One screw holds down the clamp plate over a plane's blade, and its height sets the clamping force, about 500 N. I'd like you to design it.

Heights are from the iron face it screws into. There, an M6 × 1 hole is threaded 13.5 mm deep. The clamp plate's seat for the head is 15 mm above the face. The plate slides against the shank along a slot 6.4 mm wide, whose sides reach from about 8 to 15 mm above the face. To come off, it lifts over the head through a 12.5 mm eye. The seat is sunk in a channel 11.6 mm wide.

Users adjust the force now and then with a flat screwdriver, in both directions, and need about 2 mm of reserve downward. The head is in full view on a premium tool, in damp workshops. 1,500 a year.

The head has to pass a 12.5 mm eye and sit in an 11.6 mm channel, so it is 11 mm across. That leaves 2.3 mm bearing on each side of the 6.4 mm slot.

Under the head the shank is 24 mm long. 15 mm spans the gap and 9 mm is in the iron. The hole is 4.5 mm deeper, which gives the 2 mm of downward adjustment and 2.5 mm for the tap's lead. Only the lower 12 mm is threaded, so the clamp plate slides against smooth metal.

Brass is strong enough: 500 N on the thread's stress area of about 20 mm² is 25 MPa. It doesn't rust, turns quickly and looks right on show.

The head is domed, 5.3 mm high, with a slot 1.2 mm wide and 1.6 mm deep.

The part in OpenSCAD (millimetres):

```openscad
// Lever cap screw. z = 0 is the underside of the head, 15 mm above the iron face.

$fn = 96;

M6 = 6;
SLOT_W = 1.2;
SLOT_DEPTH = 1.6;
IRON_SCREW_HEAD_D = 16;
CAP_SCREW_L = 24;

R6 = M6 / 2;
ROOT6 = 2.3;
HEAD_R = 5.5;
RIM_Z = 1.2;
CROWN_R = 4.4;
HEAD_H = 5.3;
CROWN_FILLET = 4.5;

// the rounded crown starts on the sloping flank and ends on the flat top
flank = atan2(HEAD_H - RIM_Z, HEAD_R - CROWN_R);
setback = CROWN_FILLET * tan(flank / 2);
crown_steps = 24;

crown = [
    for (i = [0 : crown_steps])
        let (a = 90 - flank * (1 - i / crown_steps))
        [CROWN_R - setback + CROWN_FILLET * cos(a),
         HEAD_H - CROWN_FILLET + CROWN_FILLET * sin(a)]
];

// A (radius, z) outline, revolved about z.
module screw() {
    rotate_extrude()
        polygon(concat(
            [
                [0, -CAP_SCREW_L],
                [ROOT6, -CAP_SCREW_L],
                [R6, 0.7 - CAP_SCREW_L],
                [R6, 0],
                [HEAD_R, 0],
                [HEAD_R, RIM_Z]
            ],
            crown,
            [[0, HEAD_H]]
        ));
}

module slot() {
    translate([0, 0, HEAD_H])
        cube([SLOT_W, 2 * IRON_SCREW_HEAD_D, 2 * SLOT_DEPTH], center = true);
}

difference() {
    screw();
    slot();
}
```
